Each of a crawling toy's two axles needs one plain wheel on its right end: 400,000 a year. Datum: axle axis and the outer face of the chassis cheek, distances outward in mm.

The axle is 1.5 mm steel wire, knurled and chamfered 0.2 at its end, which lies at 4.2 when the axle is centred. It turns in the cheek, and the wheel turns with it. End play should be 0.15 on this side and need no gauge on the line. A soft tyre, 12 outside and 9.5 inside, 2 wide, sits between 2.2 and 4.2; its bore has a groove 0.3 deep in the middle. On the front axle a crank and link sweep past, out to 1.6 from the cheek and as near as 2.6 to the axle's centre. The body shell is 5.5 away. A child may pull the wheel straight off with 90 N. Used dry, indoors.

No gauge on the line means that the wheel must find its own place. Its bore is blind and 4.05 mm deep: pressed on until the wire bottoms, the hub stops 0.15 mm from the cheek.

The same depth, less 0.3 mm of lead-in and the wire's 0.2 mm chamfer, gives the grip. The 90 N spread over π × 1.5 × 3.55 mm make about 5.4 MPa of shear along the knurl, in a bore 0.02 mm tighter than the wire. That is to be tested. A small cap closes the bore outside and stays clear of the shell.

The hub is 4 mm thick, slim enough for the link to pass. Web and rim stay outside the link's sweep, so only the hub reaches inward. The rim is 9.8 mm, which stretches the tyre by 0.3 mm, and a bead 0.3 mm high fills its groove and keeps it on. Injection-moulded ABS takes the press fit and the body's colour.

The model, in build123d:

```python
"""Wheel."""

from build123d import *

KNURL_PRESS = 0.02  # where a knurled pin or axle bites into plastic
LEAD_IN = 0.3
AXLE_D = 1.5
WHEEL_W = 2
WHEEL_RIM_D = 9.8
WHEEL_BEAD = 0.3
WHEEL_HUB_D = 4
WHEEL_HUB_L = 2.05
HUB_CAP_D, HUB_CAP_T = 3.4, 0.8
WHEEL_RECESS_D = 7.8
BEAD_LAND = 0.5
SIDE = Plane.XZ  # for the profile that is revolved; its normal points to -Y


def rim_profile(radius):
    """The wheel's rim across its width, with the bead that keeps the tyre on."""
    low, high = (WHEEL_W - BEAD_LAND) / 2, (WHEEL_W + BEAD_LAND) / 2
    return [(radius, 0), (radius, low - WHEEL_BEAD), (radius + WHEEL_BEAD, low), (radius + WHEEL_BEAD, high), (radius, high + WHEEL_BEAD), (radius, WHEEL_W)]


def wheel_blank(recess):
    """Rim, web and hub; z points outward from the tyre's inner face. The axle bottoms in the blind bore, which sets the end play."""
    bore, hub, cap = (AXLE_D - KNURL_PRESS) / 2, WHEEL_HUB_D / 2, HUB_CAP_D / 2
    web = [(hub, WHEEL_W / 2), (recess / 2, WHEEL_W / 2), (recess / 2, 0)]
    hub_cap = [(cap, WHEEL_W), (cap - HUB_CAP_T / 2, WHEEL_W + HUB_CAP_T), (0, WHEEL_W + HUB_CAP_T), (0, WHEEL_W)]
    with BuildPart() as wheel:
        with BuildSketch(SIDE):
            Polygon((bore, WHEEL_W), (bore, LEAD_IN - WHEEL_HUB_L), (bore + LEAD_IN, -WHEEL_HUB_L), (hub, -WHEEL_HUB_L), *web, *rim_profile(WHEEL_RIM_D / 2), *hub_cap, align=None)
        revolve(axis=Axis.Z)
    return wheel.part


with BuildPart() as wheel:
    add(wheel_blank(WHEEL_RECESS_D))

result = wheel.part
```
